A small servo motor bends a robot's wrist through a toothed belt, and this pulley sits on its shaft. The shaft is 8 mm across and ends 20 mm from the mounting face; its key is 3 mm wide, rises 5.2 mm from the axis and lies between 6 and 18 mm from that face. The belt is HTD 5M, 9 mm wide and 350 mm long, with its middle 14 mm from the face, and runs to a 24-tooth pulley at 120 mm centres whose only flange is on the outer side. Torque is 0.32 N m, with peaks of 0.96 N m in both directions at up to 6,000 rpm, under a closed cover. Yearly need: 300.

The belt length fixes the tooth count: 350 - 2 × 120 = 110 mm, or 44 half-pitches of 2.5 mm, less 24 leaves 20 teeth. That makes the pulley 30.7 mm across its teeth.

It is turned from 6061-T6 bar, which keeps the inertia at 6,000 rpm low. The grooves have a 3.175 mm round bottom, so a 1/8 inch cutter mills them, and the keyway is broached. The peak puts 0.96 / 0.0046 = 209 N on the key. Over 1.2 × 10.5 mm that is 17 MPa.

One 1.5 mm flange on the motor's side is enough, because the other pulley guards the belt's outer edge. The whole width is 13 mm.

Reversing torque would rattle a key with play, so two M3 set screws, 90° apart, press on the key and the shaft. Both enter through groove bottoms and end below them, clear of the belt.

The part in CadQuery (millimetres):

```python
"""Motor pulley. Its flanged end is z = 0, 7.5 mm from the motor's mounting face, and z points away from the motor."""

import math
import cadquery as cq


def polar(radius, angle):
    return radius * math.cos(math.radians(angle)), radius * math.sin(math.radians(angle))


SHAFT = 8  # 100 W
KEY_WIDTH, KEY_WAY = 3, 5.4  # DIN 6885; the keyway's top is counted from the axis
BELT_PITCH = 5
PITCH_LINE = 0.57
GROOVE, GROOVE_DEPTH, GROOVE_FLARE, TOOTH_TIP = 3.175, 2.16, 7, 0.48  # ISO 13050 H5M, with the round of a 1/8 inch cutter at the bottom
MOTOR_TEETH = 20
PULLEY_WIDTH, PULLEY_FLANGE = 13, 1.5
BORE_CHAMFER = 0.3
SET_SCREW, SET_SCREW_ANGLES = (3, 6), (0, 90)  # one on the key, one on the shaft


def pulley_radius(teeth):
    return teeth * BELT_PITCH / (2 * math.pi) - PITCH_LINE


def groove_centre(teeth):
    return pulley_radius(teeth) - GROOVE_DEPTH + GROOVE / 2


def toothed_rim(teeth):
    """Round-bottomed grooves with flared flanks, between teeth with rounded tips."""
    r = pulley_radius(teeth)
    width = PULLEY_WIDTH - PULLEY_FLANGE
    dx, dy = polar(GROOVE / 2, 90 + GROOVE_FLARE)
    root_x, root_y = groove_centre(teeth) + dx, dy
    dx, dy = polar(GROOVE, GROOVE_FLARE)
    mouth_x, mouth_y = root_x + dx, root_y + dy
    groove = (
        cq.Workplane("XY")
        .moveTo(root_x, root_y)
        .threePointArc((r - GROOVE_DEPTH, 0), (root_x, -root_y))
        .lineTo(mouth_x, -mouth_y)
        .lineTo(mouth_x, mouth_y)
        .close()
        .extrude(width)
    )
    rim = cq.Workplane("XY").circle(r).extrude(width)
    for i in range(teeth):
        rim = rim.cut(groove.rotate((0, 0, 0), (0, 0, 1), i * 360 / teeth))
    return (
        rim.edges("|Z")
        .filter(lambda e: math.hypot(e.Center().x, e.Center().y) > r - 0.01)
        .fillet(TOOTH_TIP)
        .translate((0, 0, PULLEY_FLANGE))
    )


teeth = MOTOR_TEETH
d = SHAFT

wheel = (
    cq.Workplane("XY")
    .circle(pulley_radius(teeth) + 2)
    .extrude(PULLEY_FLANGE)
    .union(toothed_rim(teeth))
    .cut(cq.Workplane("XY").circle(d / 2).extrude(PULLEY_WIDTH))
)
wheel = (
    wheel.edges("%CIRCLE")
    .filter(lambda e: abs(e.radius() - d / 2) < 0.01)
    .chamfer(BORE_CHAMFER)
)

# keyway
wheel = wheel.cut(
    cq.Workplane("XY").box(KEY_WAY, KEY_WIDTH, PULLEY_WIDTH, centered=(False, True, False))
)

# set screws
for angle in SET_SCREW_ANGLES:
    side = cq.Plane(
        origin=(0, 0, (PULLEY_WIDTH + PULLEY_FLANGE) / 2),
        xDir=(0, 0, 1),
        normal=(*polar(1, angle), 0),
    )
    wheel = wheel.cut(cq.Workplane(side).circle(SET_SCREW[0] / 2).extrude(40))

result = wheel
```
